People lift a loaded microplate magazine by one swinging handle over its top. Datum: the middle of the pivot axis, which lies along X; Z is up.

- Two fixed pins, 10 mm in diameter, carry it. Their heads are 14 mm wide and 2 mm thick, with undersides at X = ±84.8.
- Spacers end at X = ±78. A wave washer, 20 mm wide and 0.7 mm high as fitted, presses on each inner face with 40 N, so that the handle stays where it is put.
- The magazine is 132 mm long and 91 mm wide, and its top is 24 mm above the axis. The handle must swing right over it.
- Upright, it leaves at least 40 mm for a hand.
- Load in the middle: 60 N, or 180 N when snatched.
- Comfortable in a gloved hand, with no sharp edges.
- Yearly need: 300.

Printed in PA12 powder, the handle can have a curved, ribbed grip in one piece without a mould, which suits 300 a year.

The magazine's top corner is 51.4 mm from the pivot axis (45.5 and 24 mm). The grip's middle lies 78 mm from the axis, so the bar passes that corner with about 13 mm to spare, and leaves 41 to 46 mm for the hand when upright.

The bar is 15 mm thick and bowed by 8 mm. With 180 N in the middle of a 165 mm span, the moment is 7.4 N m and the stress 7,400 / 331 = 22 MPa, about half of what the material bears. Two ridges and two end collars, 21 mm across, keep the fingers in place.

Each arm is 8 mm thick and I-shaped in section, with 22 mm flanges on a 17 mm core. The eyes are 10.4 mm wide, and 2 mm recesses take the pins' heads.

Square edges on the arms' flanges, which are only 1.6 mm thick, would miss the need for no sharp edges, and so would ridges and collars without a radius. All of these are therefore rounded by 0.5 mm, which leaves the arms' inner faces flat over 21 mm for the 20 mm washers. Only the rims of the eyes and their recesses stay square: the washers and the pins' heads, flush to 0.1 mm, keep fingers off them.

The model, in build123d:

```python
"""Bail. Hanging straight down from its pivots, which lie on the x axis."""

import math
from build123d import *

RIGHT = (1, 0, 0)
FRONT = (0, 1, 0)
REAR = (0, -1, 0)
SIDES = (-1, 1)
UNDER = (Align.CENTER, Align.CENTER, Align.MAX)
CHANNEL_X = 66
BOSS_L = 12
PIVOT_D = 10
BAIL_L, BAIL_BOW, BAIL_T, BAIL_W, BAIL_BAR, BAIL_RIB_X = 70, 8, 8, 22, 15, 23
BAIL_FLANGE, BAIL_EDGE = 1.6, 0.5  # thickness of the arms' flanges, and the radius on flanges, ridges and collars
WAVE_GAP = 0.7  # fitted height of the wave washer inside each arm, which holds the handle where it is put
BAIL_X = CHANNEL_X + BOSS_L + WAVE_GAP


def facing(way, point, across=None):
    """A place at point whose z axis looks that way."""
    return Location(Plane(point, x_dir=across or (FRONT if way[0] else RIGHT), z_dir=way))


def bore(places, d, start, end, mode=Mode.SUBTRACT):
    """A hole at each place, between two depths under it."""
    with Locations(*[place * Pos(0, 0, -start) for place in places]):
        Cylinder(d / 2, end - start, align=UNDER, mode=mode)


PIVOT_HEAD_D = 14
BAIL_R = (BAIL_X**2 + BAIL_BOW**2) / (2 * BAIL_BOW)
BAIL_RIDGES = [(BAIL_RIB_X, 0.6), (BAIL_X - 2.6, 4.4)]  # finger ridges and end collars: from the middle, half their crest

with BuildPart() as flange:  # about its middle
    with BuildSketch(Plane.YZ):
        SlotCenterPoint((0, -BAIL_L / 2), (0, 0), BAIL_W)
    extrude(amount=BAIL_FLANGE / 2, both=True)
    rims = flange.edges().group_by(Axis.X)
    fillet(rims[0] + rims[-1], BAIL_EDGE)

with BuildPart() as arm:  # about its middle; an I in section
    with BuildSketch(Plane.YZ):
        SlotCenterPoint((0, -BAIL_L / 2), (0, 0), BAIL_W - 5)
    extrude(amount=BAIL_T / 2 - BAIL_FLANGE, both=True)
    for s in SIDES:
        add(Pos(s * (BAIL_T - BAIL_FLANGE) / 2, 0, 0) * flange.part)

centre, half = Pos(0, 0, BAIL_R - BAIL_L - BAIL_BOW), math.degrees(math.asin((BAIL_X + 3) / BAIL_R))
with BuildPart() as bail:
    with BuildSketch(Plane(centre * Rot(0, half, 0) * facing(RIGHT, (0, 0, -BAIL_R)))):
        Circle(BAIL_BAR / 2)
    revolve(axis=Axis(centre.position, REAR), revolution_arc=2 * half)
    for s in SIDES:
        for x, crest in BAIL_RIDGES:
            ridge = Plane(centre * Rot(0, s * math.degrees(math.asin(x / BAIL_R)), 0) * Pos(0, 0, -BAIL_R))
            with BuildSketch(ridge) as section:
                Polygon((-crest - 4.5, 0), (crest + 4.5, 0), (crest + 4.5, BAIL_BAR / 2 - 1), (crest, BAIL_W / 2 - 0.3), (-crest, BAIL_W / 2 - 0.3), (-crest - 4.5, BAIL_BAR / 2 - 1), align=None)
                fillet(section.vertices().group_by(Axis.Y)[-1], BAIL_EDGE)
            revolve(axis=Axis(ridge.origin, ridge.x_dir))
        add(Pos(s * (BAIL_X + BAIL_T / 2), 0, 0) * arm.part)
    eyes = [facing((s, 0, 0), (s * (BAIL_X + BAIL_T), 0, 0)) for s in SIDES]
    bore(eyes, PIVOT_D + 0.4, 0, BAIL_T)
    bore(eyes, PIVOT_HEAD_D + 0.6, 0, 2)

result = bail.part
```
